Under the deck of a hand-pushed lift, a lead-acid battery of 31 kg stands on a flat steel tray. It is 172 mm wide and 330 mm long, with upright edges rounded to 8 mm. A clamp across the top holds it down; this part, one at each end, keeps it from sliding in any direction when the machine is pushed over a door strip or stopped hard, which we take as 300 N. The battery must still lift straight out. There is 30 mm of free tray round each end. The yearly number is 800.

Holding a battery end in three directions calls for a shallow C that lies on the tray. It is laser-cut from 9.53 mm mild steel S235 and welded down, so its thickness is the height of the fence: enough to catch the case, and low enough to lift the battery over.

The opening is 173 mm wide, and the end wall stands 0.5 mm off the battery, so there is 0.5 mm of play on each face. Two arms reach 20 mm along the sides. Inner corners have a 5 mm radius, smaller than the battery's 8 mm, so the case never rides on them.

Arms and end wall are about 12 mm wide and stay well inside the free 30 mm. A sideways 300 N is shared by one arm at each end. Even unwelded, an arm would see 150 × 20 / 229 = 13 MPa. The same piece, turned round, serves both ends.

The part in FreeCAD (millimetres):

```python
"""Battery stop."""

import FreeCAD as App
import Part
from FreeCAD import Vector

THICK = 9.53
BATTERY_W = 172

x = BATTERY_W / 2 + 0.5

points = [
    Vector(px, py, -THICK / 2)
    for px, py in [
        (-x - 12, -20), (-x, -20), (-x, 0.5), (x, 0.5),
        (x, -20), (x + 12, -20), (x + 12, 13), (-x - 12, 13),
    ]
]
profile = Part.Face(Part.makePolygon(points + [points[0]]))
body = profile.extrude(Vector(0, 0, THICK))

# Upright edges, except those at the ends of the legs
edges = [
    e for e in body.Edges
    if abs(e.Vertexes[0].Z - e.Vertexes[-1].Z) > THICK / 2
    and e.CenterOfMass.y > -19
]
result = body.makeFillet(5, edges)

Part.show(result)
```
